A label printer has three driven or braked shafts that end flush with a front plate or housing. Each needs a spindle: one winds up the empty label liner, one winds up used ink ribbon and one pays out fresh ribbon. Distances are outward from the shaft's end.

- Shaft: 14 mm across, with an M8 thread at least 9 mm deep in its end. At two places it turns in a 16 mm hole in the fixed plate. The fresh ribbon's shaft ends in the housing, 10 mm behind that plate's face.
- Web: the 30 mm liner runs between 2.5 and 33.5 mm, and its inner edge must be guided there. The ribbon runs in line with it, which is 12.5 to 43.5 mm out on the fresh ribbon's shaft.
- Torque: 0.1 N m, at most 0.15.
- The spindle must not rub on the fixed plate.
- Room: a bar-code reader leaves a radius of 25 mm around one of the axes.
- It is fitted and removed from the front, in a clean room.
- 60 a year.

All three places get the same spindle, turned in one piece from aluminium 6061-T6 against the tailstock and black-anodised.

- **Root.** A 9 mm M8 stud screws into the shaft. Next to it a 14 mm step, 0.5 long, seats on the shaft's end and holds the flange off the fixed plate. Without it the flange would rub. The thread is right-hand and is tightened only against the shaft's own drive or brake, so the web must always pull the spindle clockwise, seen from the front. Fresh ribbon must leave its roll on the side that does so; pulled the other way, the spindle unscrews.
- **Flange, 45 mm across and 2 thick.** Its outer face lies at 2.5 mm, exactly where the liner's inner edge runs. It keeps 2.5 mm inside the free radius. On the fresh ribbon's shaft it lies 10 mm too far in, and the ribbon would run out of line and onto the fixed plate's edge. There a ring 45 mm across, 24.2 mm in bore and 10 mm long is slid on against the flange, before the O-rings named below, which keep it from coming off. It is a piece of its own, and is asked of the label printer's designer.
- **Core, 24 mm across, to 115 mm out.** At 0.1 N m the web pulls with 0.1 / 0.012 = 8 N. Acting 18 mm out, that bends the stud's root with about 8.3 x 18 / 27 = 6 MPa, so the load is no concern. Nor is it 10 mm further out, on the fresh ribbon's shaft, with 9 MPa. A smooth core, though, wouldn't grip a ribbon core: the usual one, 25.4 mm in bore, is 1.4 mm loose. So there are two grooves, 21 mm across and 3.2 mm wide, 18 and 28 mm out. At the two ribbon places they take O-rings 20 x 2.5, which stand at 25.9 mm across and so grip the bore by 0.5 mm. At the liner's place they stay empty.
- **Outer end.** A 20 mm neck and a 24 mm head follow, up to 138 mm. Nothing out here is larger than the core: over a 28 mm collar, 4 mm larger, a wound roll couldn't be drawn off, nor a 25.4 mm ribbon core slid on.

The model, in OpenSCAD:

```openscad
// Label spindle.

$fn = 96;

REWIND_D = 14;
edge = 0.5;  // chamfer at both ends

// A profile of (radius, z) turned about z.
rotate_extrude()
    polygon([
        [0, -9],
        [8 / 2 - edge, -9], [8 / 2, -9 + edge], [8 / 2, 0],
        [REWIND_D / 2, 0], [REWIND_D / 2, 0.5],
        [45 / 2, 0.5], [45 / 2, 2.5],
        [24 / 2, 2.5],
        // two grooves for O-rings 20 x 2.5, which grip a ribbon core
        [24 / 2, 16.4], [21 / 2, 16.4], [21 / 2, 19.6], [24 / 2, 19.6],
        [24 / 2, 26.4], [21 / 2, 26.4], [21 / 2, 29.6], [24 / 2, 29.6],
        [24 / 2, 115],
        [20 / 2, 115], [20 / 2, 122],
        [24 / 2, 122], [24 / 2, 138 - edge], [24 / 2 - edge, 138],
        [0, 138]
    ]);
```
